Please design the finger grip of a flush drawer latch. The user presses it down 6 mm with a fingertip, then pulls the drawer with up to 100 N by the same finger.

Datum: front face of the drawer's faceplate, midline, upper edge of its cut-out.

- Cut-out: 43.1 wide, 36.2 high, in 2.28 sheet. Its ends stop the travel. It must stay hidden at both ends of travel.
- A second sheet, 1.9 thick, lies directly behind, with a larger window.
- A separate bolt is screwed on from behind with three 2.2 x 8 tapping screws through its 2 mm wall. That wall's front face is 19.2 back. Screws: on the midline 5 down, and ±16.5 at 18 down. The bolt surrounds this part with room for 42.9 x 30.4 at the faceplate, narrowing 2.5 degrees a side.
- At most 4 mm may stand in front of the faceplate.

It's the piece people touch, indoors, several times a day. Quantity 4,000 a year.

A deep pocket, bosses and a bezel in one piece call for a moulding. PC-ABS is tough and looks good as moulded. A two-plate tool is enough, because every recess opens to the front or the rear.

The body is 42.5 x 30.2 mm, which leaves 0.3 mm at each side of the cut-out and 6 mm of travel. The bezel is 50 x 47 mm and set 3 mm low; with the latch pressed it still overlaps the cut-out's upper edge by 2 mm. It stands 2.8 mm in front of the faceplate.

The pocket is 39.5 x 22 mm. A well 38 mm wide, cored from behind, lets the fingertip hook about 4.8 mm behind the sill, of which the edge's radius takes 0.8 mm. As a 2.5 mm thick cantilever, pulled at its edge by one fingertip 16 mm wide, the sill sees 29 MPa at 100 N; PC-ABS yields at about 50 MPa.

The finger pulls on both the pocket's mouth and the sill's rear edge. Left sharp, they would press into it, and the tool's halves would meet at the rear edge, where flash can cut. Both edges therefore have a radius of 0.8 mm, the rear one formed by the rear core, so that the parting line lies on the 0.9 mm flat between them. The rear radius stops 0.6 mm short of the well's sides, in corners that a round fingertip doesn't reach.

Three bosses of 4.6 mm, about twice the screw's diameter, reach back to the bolt. Their pilots are 6.7 mm deep for 6 mm of thread. The body's sides taper 2.5 degrees.

The model, in FreeCAD:

```python
"""Latch, at the upper end of its travel.

The origin is at the pocket's middle, on the bezel's back: 12.5 below the cut-out's
upper edge and 0.3 in front of the faceplate. +Y is up, +Z points to the user.
"""

import math

import FreeCAD as App
import Part
from FreeCAD import Vector

TIP_R = 1
LATCH_PLAY = 0.3
WALL, THIN_WALL, ROOT_R, DRAFT, RIB_DRAFT = 2, 1.5, 0.5, 2.5, 0.5
BEZEL_W, BEZEL_H, BEZEL_T, BEZEL_R, BEZEL_DROP = 50, 47, 2.5, 4, 3
POCKET_W, POCKET_H, POCKET_D, POCKET_R = 39.5, 22, 11.5, 1.2
WELL_W, WELL_H, WELL_Y = 38, 7, -12.3  # room for the fingertip behind the sill
EDGE_R = 0.8  # the pocket's mouth and the sill's rear edge, where the finger pulls
SILL_EDGE = (-10.925, -0.002)  # y and z: the radius runs a hair past both faces, for a clean cut
SILL_W = WELL_W - 1.5  # clear of the well's rounded ends
BODY_W, BODY_H, BODY_D = POCKET_W + 2 * THIN_WALL, 30.2, POCKET_D + WALL  # runs in the cut-out
BODY_Y = POCKET_H / 2 + THIN_WALL - BODY_H / 2
BOSSES, BOSS_D, BOSS_END = [(-16.5, -5.5), (16.5, -5.5), (0, 7.5)], 4.6, -BODY_D - 6
PILOT_D = 1.85
PILOT_L = 6.7


def rounded_rect(width, height, radius, center):
    x, y = width / 2 - radius, height / 2 - radius
    corners = [(x, y), (-x, y), (-x, -y), (x, -y)]
    arcs = [
        Part.makeCircle(radius, center + Vector(cx, cy, 0), Vector(0, 0, 1), 90 * i, 90 * i + 90)
        for i, (cx, cy) in enumerate(corners)
    ]
    edges = []
    for i, arc in enumerate(arcs):
        following = arcs[(i + 1) % 4]
        edges += [arc, Part.makeLine(arc.Vertexes[-1].Point, following.Vertexes[0].Point)]
    return Part.Wire(edges)


def drafted_block(width, height, radius, center, length, draft):
    """Rounded block along Z from center, narrowing towards its far end."""
    inset = abs(length) * math.tan(math.radians(draft))
    start = rounded_rect(width, height, radius, center)
    end = rounded_rect(
        width - 2 * inset, height - 2 * inset, radius - inset, center + Vector(0, 0, length)
    )
    return Part.makeLoft([start, end], True, True)


def drafted_pin(diameter, x, y, z, length, draft):
    """Round pin along Z from z, narrowing towards its far end."""
    radius = diameter / 2
    end_radius = radius - abs(length) * math.tan(math.radians(draft))
    direction = Vector(0, 0, math.copysign(1, length))
    return Part.makeCone(radius, end_radius, abs(length), Vector(x, y, z), direction)


def edges_at(shape, z):
    return [e for e in shape.Edges if abs(e.CenterOfMass.z - z) < 1e-4]


def edges_in(shape, box):
    return [e for e in shape.Edges if box.isInside(e.CenterOfMass)]


def finger_pocket():
    pocket = drafted_block(
        POCKET_W, POCKET_H, POCKET_R, Vector(0, 0, BEZEL_T), -BEZEL_T - POCKET_D, DRAFT
    )
    return pocket.makeFillet(ROOT_R, edges_at(pocket, -POCKET_D))


bezel = drafted_block(BEZEL_W, BEZEL_H, BEZEL_R, Vector(0, -BEZEL_DROP, 0), BEZEL_T, DRAFT)
bezel = bezel.makeFillet(TIP_R, edges_at(bezel, BEZEL_T))

body = drafted_block(BODY_W, BODY_H, WALL, Vector(0, BODY_Y, 0), -BODY_D, DRAFT)

bosses = [drafted_pin(BOSS_D, x, y, -BODY_D, BOSS_END + BODY_D, RIB_DRAFT) for x, y in BOSSES]

# cored from behind, through the pocket's floor
well = drafted_block(WELL_W, WELL_H, TIP_R, Vector(0, WELL_Y, -BODY_D), BODY_D, RIB_DRAFT)
well = well.makeFillet(ROOT_R, edges_at(well, 0))

pilots = [drafted_pin(PILOT_D, x, y, BOSS_END, PILOT_L, RIB_DRAFT) for x, y in BOSSES]

# rounds the sill's rear edge, as a lip on the rear core
sill_edge = Part.makeBox(
    SILL_W,
    2 * EDGE_R,
    2 * EDGE_R,
    Vector(-SILL_W / 2, SILL_EDGE[0] - EDGE_R, SILL_EDGE[1] - EDGE_R),
).cut(
    Part.makeCylinder(
        EDGE_R,
        SILL_W,
        Vector(-SILL_W / 2, SILL_EDGE[0] - EDGE_R, SILL_EDGE[1] + EDGE_R),
        Vector(1, 0, 0),
    )
)

# the body's root under the bezel
body_root = App.BoundBox(
    -BODY_W / 2 - 1, BODY_Y - BODY_H / 2 - 1, -0.1,
    BODY_W / 2 + 1, BODY_Y + BODY_H / 2 + 1, 0.1,
)
# the circles where the bosses meet the body
boss_roots = App.BoundBox(
    -17.5, -6.5, -BODY_D - 0.1,
    17.5, 8.5, -BODY_D + 0.1,
)
# the pocket's mouth, without the bezel's rim
mouth = App.BoundBox(
    -POCKET_W / 2 - 1, -POCKET_H / 2 - 1, BEZEL_T - 0.1,
    POCKET_W / 2 + 1, POCKET_H / 2 + 1, BEZEL_T + 0.1,
)

result = bezel.fuse(body)
result = result.makeFillet(LATCH_PLAY, edges_in(result, body_root))
result = result.multiFuse(bosses)
result = result.makeFillet(ROOT_R, edges_in(result, boss_roots))
result = result.cut(finger_pocket())
result = result.makeFillet(EDGE_R, edges_in(result, mouth))
result = result.cut(well).cut(sill_edge)
for pilot in pilots:
    result = result.cut(pilot)
result = result.removeSplitter()

Part.show(result)
```
